This cover closes the front of a robot's forearm, with its lift drive, against a 1 mm wire. The origin is the elbow axis on the frame's underside; the nose points to -x. The frame is a tray 32 mm high and 93 mm wide, round about x = -250 and swelling to Ø119 round the elbow axis, with M3 threads in pads at x = -234, -149 and -64, y = ±47, z = 22. A nose pad, 32 mm wide and 15 mm high, sticks out to x = -301. At x = -250 a tool shaft with an Ø40 collar passes down through the top; run right down, its upper end stands at z = 122, and right up at z = 276, where the robot's first arm passes 8 mm over it. A fixed tube round it, Ø42.4 inside and Ø45.6 outside, rises from the lift drive to z = 184.4. The drive's nut turns inside the tube, up to z = 102. The lift motor, 40 mm square, stands at x = -151 and reaches z = 179. Its bracket on the tray is 88 mm wide and reaches z = 82. An Ø65 neck rises on the elbow axis, with a collar above z = 229. A rubber ring, Ø97 and 4 mm thick, is stretched on the neck with its top at z = 186.5. A rear cover meets this one at x = 14, with M3 screws at y = ±55.5, z = 58, 122 and 186. The cover must come off without taking the neck apart. 300 a year.

The cover carries no load but needs a complex closed shape, so it is moulded in ABS with walls of mostly 3 mm. One slide forms the seam.

The top is 194 mm high at most and falls gently toward the nose, keeping at least 4 mm over the motor. Round the tray it has 0.8 mm of play, too little for the wire, and a notch with the same play fits the nose pad.

A boss with an opening of Ø43 lets the Ø40 collar through. It stays open round the bare shaft, so the wire is not kept out there. The underside of the boss's roof, at z = 185, leaves 0.6 mm over the tube's rim, so the wire does not reach the belts or the motor, but down the tube it reaches the turning nut, 86 mm below the boss's top. Here the cover as drawn misses its need. It must get a closed cap, slipped over the boss and glued, with its roof from z = 278 to 280: 2 mm over the shaft at its highest and 4 mm under the first arm. The collar then goes on the shaft before the cover, and the cover is lifted off with the forearm stretched out, clear of the arm.

Round the neck the roof has a well with an Ø80 hole. The underside of the well's floor, at z = 186, presses 0.5 mm into the rubber ring, which closes the hole to the wire. The seam at x = 14 cuts that hole where it is still 75 mm wide. Once the shaft is run right down, the shell can therefore be lifted over the tray and drawn forward past the Ø65 neck.

Six countersunk M3 screws hold the rim. Ribs inside the seam carry six M3 inserts for the rear cover's screws. Screw and insert holes are drilled in a jig, which saves further slides.

The part in build123d (millimetres):

```python
"""Front shell."""

import functools
import math
from dataclasses import dataclass
from build123d import *

UP, DOWN = (0, 0, 1), (0, 0, -1)
AFT = (1, 0, 0)
LEFT = (0, -1, 0)
RIGHT = (0, 1, 0)
ON_FLOOR = (Align.CENTER, Align.CENTER, Align.MIN)
HANGING = (Align.CENTER, Align.CENTER, Align.MAX)
PITCH = {3: 0.5, 4: 0.7, 5: 0.8, 6: 1.0}
CLEAR = {3: 3.4, 4: 4.5, 5: 5.5, 6: 6.6, 10: 11}


@dataclass
class Holes:
    """Like holes that enter one face. out points away from that face; a tapped hole is drawn at its major diameter."""
    name: str
    spots: list
    level: float
    d: float
    depth: float
    out: tuple = UP
    kind: str = "drill"  # or "tap", "ream"
    blind: bool = False
    counterbore: tuple = None  # diameter, depth
    countersink: float = 0

    def planes(self):
        return [Plane(spot if len(spot) == 3 else (*spot, self.level), z_dir=self.out) for spot in self.spots]

    def seats(self, above=0):
        """Where the screws' heads bear."""
        return [plane.offset(above - (self.counterbore[1] if self.counterbore else 0)).location for plane in self.planes()]

    @property
    def pilot_depth(self):
        return self.depth + (3 * PITCH[self.d] if self.kind == "tap" and self.blind else 0)


def drill(*groups):
    """Cuts the holes out of the part that is being built."""
    for holes in groups:
        with Locations(*holes.planes()):
            Cylinder(holes.d / 2, holes.depth, align=HANGING, mode=Mode.SUBTRACT)
            if holes.pilot_depth > holes.depth:
                Cylinder((holes.d - PITCH[holes.d]) / 2, holes.pilot_depth, align=HANGING, mode=Mode.SUBTRACT)
            if holes.counterbore:
                Cylinder(holes.counterbore[0] / 2, holes.counterbore[1], align=HANGING, mode=Mode.SUBTRACT)
            if holes.countersink:
                Cone(holes.d / 2, holes.countersink / 2, (holes.countersink - holes.d) / 2, align=HANGING, mode=Mode.SUBTRACT)


def rounded(corners, plane=Plane.XY):
    """A polygon from (x, y) or (x, y, radius) corners."""
    area = sum(a[0] * b[1] - a[1] * b[0] for a, b in zip(corners, [*corners[1:], corners[0]]))
    with BuildSketch(plane) as sketch:
        Polygon(*[c[:2] for c in corners[::1 if area > 0 else -1]], align=None)
        for x, y, radius in (c for c in corners if len(c) == 3):
            fillet(sketch.vertices().sort_by_distance((x, y, 0))[0], radius)
    return sketch.sketch


def mirrored(half):
    return [*half, *[(x, -y, *radius) for x, y, *radius in half[::-1]]]


def panel(x0, x1, y0, y1, radius, z=0):
    return rounded([(x0, y0, radius), (x1, y0, radius), (x1, y1, radius), (x0, y1, radius)], Plane.XY.offset(z))


def post(d, z0, z1, spots=((0, 0),), mode=Mode.ADD, taper=0):
    """Round posts or bores from z0 to z1; taper narrows them toward z1, in degrees."""
    with Locations(*[Plane((x, y, z0), z_dir=UP if z1 > z0 else DOWN) for x, y in spots]):
        if taper:
            Cone(d / 2, d / 2 - abs(z1 - z0) * math.tan(math.radians(taper)), abs(z1 - z0), align=ON_FLOOR, mode=mode)
        else:
            Cylinder(d / 2, abs(z1 - z0), align=ON_FLOOR, mode=mode)


def drafted(sketch, height, angle):
    """The sketch drawn up (or down) with its walls leaning in."""
    base = Plane.XY.offset(sketch.vertices()[0].Z)
    with BuildPart() as part:
        extrude(sketch, abs(height), dir=UP if height > 0 else DOWN)
        draft([f for f in part.faces() if abs(f.normal_at().Z) < 0.5], base, math.copysign(angle, height))
    return part.part


LINK = 250
CAST_DRAFT = 1
PLASTIC, MOULD_DRAFT = 3, 0.6
ROOT = PLASTIC / 2  # radius in the mouldings' inside corners
SHELL_HEIGHT, TAIL, TAIL_CORNER, SEAM = 194, 156, 16, 14
BAND, BAND_HEIGHT, WAIST, BARREL, BARREL_BLEND = 50.5, 36, 49, 63.5, 8  # half widths at the rim
FOOT_BLEND, FOOT_BLEND_HEIGHT = 30, 15  # at the rim a wider blend runs into the barrel, and ends in a ledge
CROWN_NOSE, CROWN_FLUSH, CROWN_TAIL, CROWN_EDGE = 44.5, (-108, -92), 46.5, 4
ROOF_RADIUS, ROOF_CREST, TAIL_SLOPE = 800, -60, [(72, 194, 10), (165, 131)]
LEDGE, FRONT_LEDGE, REAR_LEDGE = 7, [(-310, 102), (-260, 102, 120), (165, 202)], [(-310, 76), (165, 141)]
QUILL_BOSS, QUILL_BOSS_TOP, QUILL_OPENING, NECK_OPENING = 51, 188, 43, 106
QUILL_BOSS_WALL, WELL_DEPTH, WELL_HOLE, WELL_ROUND = 2.1, 5, 80, 3.3  # the neck's opening is a well with a floor
NOSE_PAD, NOSE_PAD_X = (32, 15), -301
NOSE_LEAN = 3  # of the pad's sides and the shell's notch round them, where the mould's halves shut on each other
RIM_SCREWS, RIM_SCREW_Z = (-234, -149, -64, 105), 22
SEAM_SCREWS, SEAM_SCREW_Y, SEAM_FLANGE, SEAM_POCKET = (58, 122, 186), 55.5, 4, 6.5
SHELL_PLAY = 0.8  # round the frame as cast; a 1 mm wire stays out
RIM_FACE = BAND - RIM_SCREW_Z * math.tan(math.radians(CAST_DRAFT))
FRONT_RIM_HOLES, REAR_RIM_HOLES = ([Holes("RIM SCREWS", [(x, out[1] * (RIM_FACE + 0.06), RIM_SCREW_Z) for x in xs], 0, CLEAR[3], PLASTIC + 1, out, countersink=6.72)
                                    for out in (LEFT, RIGHT)] for xs in (RIM_SCREWS[:3], RIM_SCREWS[3:]))
SEAM_SPOTS = [(y, z) for y in (-SEAM_SCREW_Y, SEAM_SCREW_Y) for z in SEAM_SCREWS]
INSERT_HOLES = Holes("SEAM INSERTS", [(SEAM, y, z) for y, z in SEAM_SPOTS], 0, 4, SEAM_FLANGE + 3, AFT, blind=True)
SEAM_HOLES = Holes("SEAM SCREWS", [(SEAM + 24, y, z) for y, z in SEAM_SPOTS], 0, 3.6, 24, AFT, counterbore=(SEAM_POCKET, 24 - SEAM_FLANGE))


def keyhole(nose_x, half, end, corner, z=0):
    """Round about nose_x, straight back to a square end."""
    with BuildSketch(Plane.XY.offset(z)) as sketch:
        with BuildLine():
            ThreePointArc((nose_x, half), (nose_x - half, 0), (nose_x, -half))
            FilletPolyline((nose_x, -half), (end, -half), (end, half), (nose_x, half), radius=corner)
        make_face()
    return sketch.sketch


def under(line, inset=0):
    """All that lies under a line in the XZ plane, or by inset inside it."""
    normals = [Vector(a[1] - b[1], b[0] - a[0]).normalized() for a, b in zip(line, line[1:])]
    corners = []
    for (x, z, *radius), before, after in zip(line, [normals[0], *normals], [*normals, normals[-1]]):
        shift = (before + after) / (1 + before.dot(after)) * inset
        corners.append((x - shift.X, z - shift.Y, *[r + math.copysign(inset, before.cross(after).Z) for r in radius]))
    with BuildPart() as part:
        extrude(rounded([*corners, (corners[-1][0], -10), (corners[0][0], -10)], Plane.XZ), 100, both=True)
    return part.part


def top_edges(part):
    """The edges between the faces that look up and the walls."""
    tops = [f for f in part.faces() if f.normal_at().Z > 0.3]
    walls = {e for f in part.faces() if f not in tops for e in f.edges()}
    return [e for f in tops for e in f.edges() if e in walls]


def level_face(part, z):
    """The largest flat face at this height."""
    return part.faces().filter_by(Plane.XY).filter_by_position(Axis.Z, z - 0.01, z + 0.01).sort_by(SortBy.AREA)[-1]


def barrelled(outline, barrel, blend, z=0):
    """An outline with the round swelling about the elbow axis blended into its sides."""
    with BuildSketch(Plane.XY.offset(z)) as sketch:
        add(outline)
        Circle(barrel)
        fillet([v for v in sketch.vertices() if abs(math.hypot(v.X, v.Y) - barrel) < 0.01], blend)
    return sketch.sketch


def nose_block(front, play=0, stock=0):
    """The frame's nose pad, or with play the shell's notch round it."""
    half, height = NOSE_PAD[0] / 2 + play + stock * math.tan(math.radians(NOSE_LEAN)), NOSE_PAD[1] + play + stock
    with BuildPart() as part:
        extrude(rounded(mirrored([(front, half), (-LINK, half)]), Plane.XY.offset(-stock)), height)
        draft(part.faces().filter_by(Plane.XZ), Plane.XY.offset(-stock), NOSE_LEAN)
        draft(part.faces().sort_by(Axis.X)[0], Plane.XY.offset(-stock), CAST_DRAFT)
        fillet(part.faces().sort_by(Axis.X)[0].edges().group_by(Axis.Z)[1], 2)
    return part.part


def crown_outline(inset):
    """The upper storey: narrow at the nose, flush with the waist half way, and again narrower toward the tail."""
    nose, waist, tail, end = CROWN_NOSE - inset, WAIST - inset, CROWN_TAIL - inset, TAIL - BAND + CROWN_TAIL - inset
    reach = CROWN_FLUSH[0] + LINK
    lean = math.atan2(waist, reach) - math.asin(nose / math.hypot(reach, waist))
    start = (-LINK - nose * math.sin(lean), nose * math.cos(lean))
    corners = mirrored([start, (CROWN_FLUSH[0], waist, 200), (CROWN_FLUSH[1], waist, 200), (-20, tail, 200), (end, tail, TAIL_CORNER - 2 - inset)])
    with BuildSketch() as sketch:
        with BuildLine():
            Polyline(*[c[:2] for c in corners[::-1]])
            ThreePointArc(start, (-LINK - nose, 0), corners[-1])
        make_face()
        for x, y, radius in corners[1:-1]:
            fillet(sketch.vertices().sort_by_distance((x, y, 0))[0], radius)
    return barrelled(sketch.sketch, BARREL - inset, BARREL_BLEND + inset)


def waist(inset=0):
    return drafted(keyhole(-LINK, WAIST - inset, TAIL - BAND + WAIST - inset, TAIL_CORNER - 1 - inset), SHELL_HEIGHT + 20, MOULD_DRAFT)


def ledge(line, inset=0, wider=0):
    """The middle storey, which ends in a slope under this line; inside, the foot of the slope is rounded."""
    with BuildPart() as part:
        add(waist(inset - wider))
        add(under([(x, z - inset * 0.4, *r) for x, z, *r in line]), mode=Mode.INTERSECT)
        chamfer(top_edges(part.part), LEDGE + wider)
        if inset:
            fillet(top_edges(part.part), PLASTIC)
    return part.part.solid()


def nose_storeys(crown, flush):
    """Waist and crown ahead of where they are flush. The ledge is drawn wide and then trimmed, so that the radius in its crease runs out with it."""
    with BuildPart() as part:
        add(ledge(FRONT_LEDGE, wider=PLASTIC).split(flush, Keep.BOTTOM))
        add(crown.split(flush, Keep.BOTTOM))
        fillet(part.edges(Select.NEW), ROOT)
        add(waist(), mode=Mode.INTERSECT)
    return part.part


@functools.cache
def shell_body(inset=0):
    """Outside of the two forearm shells, or with inset their inside: band, waist and crown, one over the other."""
    with BuildPart() as crown:
        add(drafted(crown_outline(inset), SHELL_HEIGHT + 5, MOULD_DRAFT))
        fall = math.radians(20)
        bend = ROOF_CREST - ROOF_RADIUS * math.tan(fall / 2)
        add(under([(bend - 200, SHELL_HEIGHT - 200 * math.tan(fall)), (bend, SHELL_HEIGHT, ROOF_RADIUS), *TAIL_SLOPE], inset), mode=Mode.INTERSECT)
        fillet(top_edges(crown.part), CROWN_EDGE - inset)
    flush = Plane.YZ.offset(sum(CROWN_FLUSH) / 2)
    with BuildPart() as part:
        add(drafted(keyhole(-LINK, BAND - inset, TAIL - inset, TAIL_CORNER - inset), BAND_HEIGHT + 1 - inset / 2, CAST_DRAFT))
        chamfer(top_edges(part.part), 2)
        if inset:
            fillet(top_edges(part.part), ROOT)
        add(ledge(FRONT_LEDGE, inset).split(flush, Keep.BOTTOM) if inset else nose_storeys(crown.part, flush))
        add(ledge(REAR_LEDGE, inset).split(flush, Keep.TOP))
        add(crown.part if inset else crown.part.split(flush, Keep.TOP))
        if not inset:
            sunk = 0.3
            add(drafted(barrelled(keyhole(-BARREL, BAND - sunk, 2 * BARREL, TAIL_CORNER), BARREL - sunk, FOOT_BLEND), FOOT_BLEND_HEIGHT, CAST_DRAFT))
            behind_barrel = part.edges().filter_by_position(Axis.X, SEAM, BARREL).filter_by_position(Axis.Z, BAND_HEIGHT, SHELL_HEIGHT / 2)
            fillet(behind_barrel.filter_by(lambda e: e.bounding_box().size.Z > BAND_HEIGHT), ROOT)
        post(QUILL_BOSS + 0.5 - 2 * min(inset, QUILL_BOSS_WALL), QUILL_BOSS_TOP - 45, QUILL_BOSS_TOP - inset, [(-LINK, 0)], taper=MOULD_DRAFT)
        roof = part.faces().filter_by(GeomType.CYLINDER).sort_by(SortBy.AREA)[-1]
        fillet(roof.inner_wires()[0].edges(), ROOT + min(inset, QUILL_BOSS_WALL))
        floor = SHELL_HEIGHT - WELL_DEPTH
        post(NECK_OPENING + 1.5 * inset, SHELL_HEIGHT + 1, floor - inset, mode=Mode.SUBTRACT, taper=2)
        fillet(level_face(part, floor - inset).edges(), WELL_ROUND if inset else ROOT)
        if inset:
            fillet(level_face(part, SHELL_HEIGHT - inset).inner_wires()[0].edges(), ROOT)
            fillet(level_face(part, QUILL_BOSS_TOP - inset).edges(), QUILL_BOSS_WALL / 2)
            post(QUILL_OPENING, QUILL_BOSS_TOP - inset, QUILL_BOSS_TOP + inset, [(-LINK, 0)], taper=CAST_DRAFT)
            post(WELL_HOLE, floor - inset, floor + inset, taper=CAST_DRAFT)
    return part.part


def seam_flanges():
    """Ribs down the inside of the front shell's seam, which take the inserts"""
    with BuildPart() as part:
        for side in (-1, 1):
            add(drafted(panel(SEAM - SEAM_FLANGE - 1.5, SEAM + 6, side * 49.5, side * 70, 1.5, SHELL_HEIGHT), SEAM_SCREWS[0] - 7 - SHELL_HEIGHT, 0.5))
    return part.part


def seam_bosses():
    """Cups behind the screw pockets of the rear shell; a web joins the top ones to the well"""
    with BuildPart() as part:
        with Locations(*[Plane((SEAM, y, z), z_dir=AFT) for y, z in SEAM_SPOTS]):
            Cone(SEAM_POCKET / 2 + 2.3, SEAM_POCKET / 2 + 2.8, 28, align=ON_FLOOR)
        with Locations(*[(SEAM, y, SEAM_SCREWS[-1]) for y in (-SEAM_SCREW_Y, SEAM_SCREW_Y)]):
            Box(28, SEAM_POCKET + 5.6, SHELL_HEIGHT - SEAM_SCREWS[-1], align=(Align.MIN, Align.CENTER, Align.MIN))
    return part.part


@functools.cache
def shell_room(front):
    with BuildPart() as part:
        add(shell_body(PLASTIC))
        add(seam_flanges() if front else seam_bosses(), mode=Mode.SUBTRACT)
        if front:
            upright = part.edges().filter_by(lambda e: 0 < e.center().X < SEAM and e.bounding_box().size.Z > SHELL_HEIGHT / 2)
            fillet(upright.group_by(lambda e: abs(e.center().Y))[-1], ROOT / 2)  # the roots of the seam's ribs
            add(nose_block(NOSE_PAD_X - 10, SHELL_PLAY))
    return part.part


front = True

with BuildPart() as part:
    add(shell_body())
    split(bisect_by=Plane.YZ.offset(SEAM), keep=Keep.BOTTOM if front else Keep.TOP)
    add(shell_room(front), mode=Mode.SUBTRACT)
    drill(*([*FRONT_RIM_HOLES, INSERT_HOLES] if front else [*REAR_RIM_HOLES, SEAM_HOLES]))

result = part.part
```
